The top of a pool cleaner's bag is shut by a springy U-shaped clip pushed down over it, and a strip on each side holds the clip there until thumbs push it off with no more than 30 N an end. The strip is sewn to a 2 mm webbing hem, 137 mm long and 20 mm high, by machines that pierce 1.5 mm of plastic. The clip is 112 mm long and 1.6 mm thick, its inner face rests 0.9 mm from the webbing when free, and it has windows 6.4 mm wide at ±37 and ±47 mm from the middle, each reaching 3 mm below and 5 mm above a line 5 mm under the hem's top edge; 60,000 strips a year are needed, for chlorinated water.

The strip must be thin enough to sew and still give the clip an edge to hold, so it is a flat polypropylene moulding with raised catches.

The base is 106 x 11 mm and 1.2 mm thick, under the needle's 1.5 mm and just shorter than the clip. It stands 0.3 mm further out than the clip's free face, so the clip always squeezes the bag shut.

Four catches, 5 mm wide, match the windows with 0.7 mm to spare at each side. They rise 0.8 mm. The upper face slopes at about 10 degrees, so the clip rides on easily. The lower face is at 45 degrees: steep enough to hold, but it lets go under a firm push. The release force is to be tested.

The back is flat, so the mould parts there and needs no slides.

CAD program (OpenSCAD, mm):

```openscad
// Catch strip, lying on its back: y points up the hem, from the line 5 mm under
// the hem's top edge, and z away from the webbing.

$fn = 96;

SIDES = [1, -1];
CLOSURE_LENGTH = 112;
THUMB_X = 42;
CATCH_T = 1.2;
CATCH_RISE = 0.8;
CATCHES = [for (s = SIDES, k = SIDES) s * THUMB_X + k * 5];

top = CATCH_T + CATCH_RISE;
length = CLOSURE_LENGTH - 6;
width = 11;
corner_r = 1.5;
taper = 20;
catch_w = 5;
eps = 0.01;

module strip() {
    hull()
        for (sx = SIDES, sy = SIDES)
            translate([sx * (length / 2 - corner_r), sy * (width / 2 - corner_r), 0])
                cylinder(h = CATCH_T, r1 = corner_r, r2 = corner_r - CATCH_T * tan(taper));
}

// profile in y and z, its foot sunk into the strip by eps
module catch() {
    rotate([90, 0, 90])
        linear_extrude(height = catch_w, center = true)
            polygon([
                [-3, CATCH_T - eps],
                [3, CATCH_T - eps],
                [3, CATCH_T],
                [-1.5, top],
                [CATCH_RISE - 3, top],
                [-3, CATCH_T]
            ]);
}

union() {
    strip();
    for (x = CATCHES)
        translate([x, 0, 0])
            catch();
}
```
